We need the trigger for a hand gun that pushes sealant out of foil packs. Take the pivot's axis as datum, with x square to the gun's rod and z rearward.

The frame is 10 mm thick at the pivot and sits between the trigger's two sides. Two identical pins join them: a 6 mm shank 15.3 mm long from under the head, then a 5 mm tail, rolled over 19 mm from the head. One is the pivot. The other sits 15.5 mm from it, on the side away from the fingers and 19 degrees rearward when the trigger is open, and pushes a plate 9.4 mm wide with 880 N.

The handle's front edge is 8 mm wide and runs from (-12, 7) to (-128, 30). The trigger opens to 30 degrees forward of square and swings 40 degrees to a stop on the handle. The hand pulls with up to about 270 N, 65 mm out. Outdoor use; 50,000 a year.

The hand's pull and the pin's 880 N bend this lever about its pivot, so it is a U section, stiff for its weight. It is die cast in A380 on the middle plane, and one slide forms the channel and the fork. Powder coat protects it outdoors.

The channel is 10.9 mm wide. That clears the 10 mm frame and the 9.4 mm plate, and lets the 8 mm handle edge enter as the trigger closes. A cross rib about 108 mm out then lands on the handle and ends the stroke.

The grip is 16 mm wide with rounded front edges for the fingers. The cheeks are 19 mm across, which matches the pins. Both cheeks are drilled together, 6.1 mm and then 5.1 mm, so the holes line up and the step seats each pin's shoulder. A spur about 30 mm from the pivot keeps the fingers out where they have leverage. The tip is 131.5 mm from the pivot.

The model, in CadQuery:

```python
"""Trigger, with the pivot's axis through the origin, the grip along -x and z toward the handle.

These are the brief's axes when the trigger is square to the rod; open, it is turned TRIGGER_ANGLE forward of them.
"""

from math import cos, radians, sin, tan
import cadquery as cq

CRANK = 15.5
CRANK_ANGLE = 19
RIVET_D = 6
RIVET_PLAY = 0.1
TAIL_D, SHANK_L, STEP_L = 5, 15.3, 0.3  # the tail is rolled against a shoulder, so that the fork isn't squeezed
DRAFT = 2
CAST_EDGE = 0.8
TRIGGER_ANGLE, GRIP_EDGE = 30, 2.3
GRIP_HALF, CHEEK_HALF, FORK_HALF, FORK_DRAFT = 8, 9.5, 5.45, 1.5
GRIP_FRONT = [(-126, -7.3, 0), (-119, -1.3, 10), (-107, -0.8, 18), (-81, -11, 120), (-35.5, -17.3, 6),
              (-33.3, -28.5, 2.7), (-27.7, -28.5, 3), (-19.5, -20.7, 30), (-9.5, -15.5, 0)]  # a small flat on the spur takes the gate
GRIP_BACK = [(-13, 1.5, 0), (-43, -2.5, 130), (-95, 7, 90), (-118, 6.3, 22), (-131.5, -3.3, 0)]
CHEEK = [(-11.5, -16.8, 0), (4.5, -9, 25), (21.8, -11.2, 7), (24.3, 5.3, 9), (-3, 10.3, 14), (-11, 2.5, 6), (-15.5, 1.5, 0)]
CHANNEL = [(-124, 30, 0), (-121.5, 0, 1.2), (-116, 1.3, 8), (-110, 1.5, 1.2), (-109.3, 12, 1), (-106, 12, 1), (-105.3, 1.5, 1.5),
           (-80.5, -8, 117), (-33, -14.7, 8), (-30.3, -26.5, 1.5), (-21.5, -18.3, 30), (-8.3, -11.3, 2), (-7.3, -22, 1.5),
           (30, -22, 1.5), (33, 30, 0)]  # a cross rib near the tip stops on the handle
RIVET_PLACES = [(0, 0), (CRANK * cos(radians(CRANK_ANGLE - TRIGGER_ANGLE)), CRANK * sin(radians(CRANK_ANGLE - TRIGGER_ANGLE)))]


def outline(corners, depth=0):
    """A closed wire through corners (x, y, radius), parallel to XZ; the first and the last corner are sharp."""
    wire = cq.Workplane("XZ", origin=(0, -depth, 0)).moveTo(*corners[0][:2])
    for before, corner, after in zip(corners, corners[1:], corners[2:]):
        point = cq.Vector(*corner[:2])
        back = (cq.Vector(*before[:2]) - point).normalized()
        ahead = (cq.Vector(*after[:2]) - point).normalized()
        radius, half_angle = corner[2], back.getAngle(ahead) / 2
        if radius:
            start = point + back * (radius / tan(half_angle))
            middle = point + (back + ahead).normalized() * (radius / sin(half_angle) - radius)
            end = point + ahead * (radius / tan(half_angle))
            wire = wire.lineTo(start.x, start.y).threePointArc((middle.x, middle.y), (end.x, end.y))
        else:
            wire = wire.lineTo(point.x, point.y)
    return wire.lineTo(*corners[-1][:2]).close()


def inset(corners, distance):
    """The corners of a counterclockwise outline, moved inward with concentric radii."""
    moved = []
    for before, corner, after in zip(corners[-1:] + corners[:-1], corners, corners[1:] + corners[:1]):
        x, y, radius = corner
        u = cq.Vector(x - before[0], y - before[1]).normalized()
        v = cq.Vector(after[0] - x, after[1] - y).normalized()
        shift = distance / (1 + u.dot(v))
        if radius:
            radius += -distance if u.cross(v).z > 0 else distance
        moved.append((x - (u.y + v.y) * shift, y + (u.x + v.x) * shift, radius))
    return moved


def layer(corners, half):
    """One side of a die-cast layer, from the parting plane XZ toward -y: drafted."""
    parting = outline(corners).val()
    end = outline(inset(corners, half * tan(radians(DRAFT))), half).val()
    return cq.Workplane(obj=cq.Solid.makeLoft([parting, end], True))


def trigger_side():
    """What one die half forms of the trigger."""
    grip = layer(GRIP_FRONT + GRIP_BACK, GRIP_HALF)
    for path, radius in ((GRIP_FRONT, GRIP_EDGE), (GRIP_BACK, CAST_EDGE)):
        place = (path[2][0], -GRIP_HALF, path[2][1])
        grip = grip.faces("<Y").edges(cq.selectors.NearestToPointSelector(place)).fillet(radius)
    cheek = layer(CHEEK, CHEEK_HALF).faces("<Y").edges().fillet(CAST_EDGE)
    return grip.union(cheek)


def trigger_channel():
    """The hollow of the grip and the fork; it widens toward the handle."""
    reach = 50
    spread = reach * tan(radians(FORK_DRAFT))
    wedge = (
        cq.Workplane("YZ")
        .polyline([(-FORK_HALF + spread, -reach), (FORK_HALF - spread, -reach),
                   (FORK_HALF + spread, reach), (-FORK_HALF - spread, reach)])
        .close()
        .extrude(150, both=True)
    )
    channel = outline(CHANNEL).extrude(CHEEK_HALF, both=True).intersect(wedge)
    return channel.faces("<Y or >Y").edges("not >Z").fillet(CAST_EDGE)


def shank_corners(play=0):
    """Half section of a rivet's stepped shank, or of its hole, from the head to the far side of the trigger."""
    body, tail = (RIVET_D + play) / 2, (TAIL_D + play) / 2
    return [(body, 0), (body, SHANK_L), (tail, SHANK_L + STEP_L), (tail, 2 * CHEEK_HALF)]


trigger = trigger_side().mirror("XZ", union=True).cut(trigger_channel())

rivet_hole = (
    cq.Workplane("XY")
    .polyline([(r, CHEEK_HALF - z) for r, z in [(0, 0), *shank_corners(RIVET_PLAY), (0, 2 * CHEEK_HALF)]])
    .close()
    .revolve(360, (0, 0, 0), (0, 1, 0))
)
for x, z in RIVET_PLACES:
    trigger = trigger.cut(rivet_hole.translate((x, 0, z)))

result = trigger
```
